- A 1.65 kg battery pack, 114 x 104 x 72 mm, slides in from the rear of a service robot onto a connector. This part carries both, and holds the battery door's screws.
- Datum: the robot's upright centre line and the chassis plate's top; x to the rear, y sideways, z up.
- Pack: from x = 29 to 143, centred on y = 0.
- Connector: body 12 x 26 mm through the front support at y = 28, z = 38; held by M3 self-clinching studs in that support, 20 mm above and below.
- Chassis: 4 mm thick, ends at x = 164. M4 threads at x = 61 and 79, y = ±65, shared with a strap over the pack. Screw tips may show at x = 70 and 85, y = ±25.
- Door: two M3 screws along x at y = ±38, z = -9.5, seated at x = 167.5.
- A 100 mm wheel turns below, x = 131 to 169, its axle at z = -58.
- Knocks of 3 g; 3,000 a year.

One folded strip can do all three jobs: a wall for the connector, a floor for the pack, and tabs that hang behind the chassis for the door. It is 1.5 mm DC01, laser cut and bent twice.

In a 3 g knock the pack pushes the wall with 49 N at 36 mm up. Over the 90 mm wide bend that is 49 × 36 / 33.75 = 52 MPa, well under the steel's yield. The wall stands 0.4 mm clear of the pack, so the connector seats first.

The floor is narrower than the pack, and widens to 144 mm only where the strap's screws pass. Four 6 mm holes clear the screw tips below. At the rear, a 62 mm wide cut-out splits the fold into two 14 mm tabs, and the wheel turns between them with almost 5 mm to spare on each side. The tabs have holes for self-clinching M3 nuts, as 1.5 mm of sheet is too thin to tap.

The part in build123d (millimetres):

```python
"""Battery tray. The pack slides in from the rear, up to the connector in the front wall; two tabs hang behind the chassis for the hatch's screws. Here z starts at the ground, so the chassis plate's top is at z = 108."""

import math
from build123d import *

WHEEL_ANGLES = (0, 120, 240)
WHEEL_D = 100
CLEAR_M4 = 4.5
HATCH_SEAT = (167.5, 38, 98.5)
HATCH_PROP = (146.5, 40, 168)
CHASSIS_Z = 104
CHASSIS_T = 4
FLOOR_Z = CHASSIS_Z + CHASSIS_T
SHEET = 1.5
CLINCH_M3 = 4.2
BATTERY, BATTERY_X, STRAP_X, STRAP_W, STRAP_SCREW_Y = (114, 104, 72), 86, 70, 34, 65
BATTERY_PLAY = 0.4
TRAY_WALL_X, TRAY_W = BATTERY_X - BATTERY[0] / 2 - BATTERY_PLAY - SHEET, 90
BLADES_AT, BLADES, BLADES_PITCH = (28, 146), (12, 26, 9), 40  # the pack slides onto this connector
BRACKET_T = 3
BRACKET_SCREWS = [(x, r) for x in (-25, 25) for r in (70, 85)]
X = Vector(1, 0, 0)
Z = Vector(0, 0, 1)


def rod(at, way, d, length, draft=0):
    """A round feature that starts d across and widens by its draft."""
    plane = Plane(origin=at, z_dir=way)
    if draft:
        return Solid.make_cone(d / 2, d / 2 + length * math.tan(math.radians(draft)), length, plane)
    return Solid.make_cylinder(d / 2, length, plane)


def rounded(plane, width, height, radius, at=(0, 0)):
    with BuildSketch(plane) as sketch:
        with Locations(at):
            RectangleRounded(width, height, radius)
    return sketch.sketch


HATCH_SEATS, HATCH_PROPS = ([(x, side * y, z) for side in (-1, 1)] for x, y, z in (HATCH_SEAT, HATCH_PROP))
MODULES = [Rot(0, 0, a) * Pos(0, 0, WHEEL_D / 2) * Rot(0, 90, 0) * Rot(0, 0, 90) for a in WHEEL_ANGLES]  # z along the axle, y up
BRACKET_TOP = CHASSIS_Z - WHEEL_D / 2
BRACKET_SEATS = [(module * Pos(x, BRACKET_TOP - BRACKET_T, r)).position for module in MODULES for x, r in BRACKET_SCREWS]
STRAP_SCREWS = [(STRAP_X + x, side * STRAP_SCREW_Y) for x in (-9, 9) for side in (-1, 1)]


def bent(plane, points, thickness):
    """Section of a strip bent square at each point, with its metal to the left of them and an inner radius of one thickness."""
    points = [Vector(p) for p in points]
    left = [Z.cross(b - a).normalized() * thickness for a, b in zip(points, points[1:])]
    other = [points[0] + left[0], *(p + a + b for p, a, b in zip(points[1:], left, left[1:])), points[-1] + left[-1]]
    with BuildSketch(plane) as strip:
        Polygon(*points, *other[::-1], align=None)
        for p, q, a, b in zip(points[1:], other[1:], left, left[1:]):
            for corner, radii in zip((q, p) if a.cross(b).Z > 0 else (p, q), (1, 2)):
                fillet(strip.vertices().sort_by_distance(corner)[0], radii * thickness)
    return strip.sketch


def holes(plane, *groups):
    """Round holes on a plane, as (diameter, centres)."""
    with BuildSketch(plane) as sketch:
        for d, centres in groups:
            with Locations([tuple(c)[:2] for c in centres]):
                Circle(d / 2)
    return sketch.sketch


BLADES_STUDS = [(BLADES_AT[0], BLADES_AT[1] + side * BLADES_PITCH / 2) for side in (-1, 1)]

rear, tab_y, tab_z = HATCH_SEAT
wall = Plane.YZ.offset(TRAY_WALL_X)
with BuildPart() as tray:
    extrude(bent(Plane.XZ, [(TRAY_WALL_X, BLADES_STUDS[1][1] + 8), (TRAY_WALL_X, FLOOR_Z), (rear - SHEET, FLOOR_Z), (rear - SHEET, tab_z - 6)], SHEET), TRAY_W / 2, both=True)
    extrude(rounded(Plane.XY.offset(FLOOR_Z), 30, 2 * tab_y - 14, 4, (rear, 0)), 20, both=True, mode=Mode.SUBTRACT)  # room for the rear wheel
    extrude(rounded(Plane.XY.offset(FLOOR_Z), STRAP_W, 2 * STRAP_SCREW_Y + 14, 3, (STRAP_X, 0)), SHEET)
    extrude(holes(Plane.XY.offset(FLOOR_Z), (CLEAR_M4, STRAP_SCREWS), (6, BRACKET_SEATS[:4])), SHEET, mode=Mode.SUBTRACT)
    extrude(holes(wall, (3, BLADES_STUDS)) + rounded(wall, BLADES[0] + 0.6, BLADES[1] + 0.6, 0.8, BLADES_AT), SHEET, mode=Mode.SUBTRACT)
    add([rod(p, -X, CLINCH_M3, SHEET) for p in HATCH_SEATS], mode=Mode.SUBTRACT)

result = tray.part
```
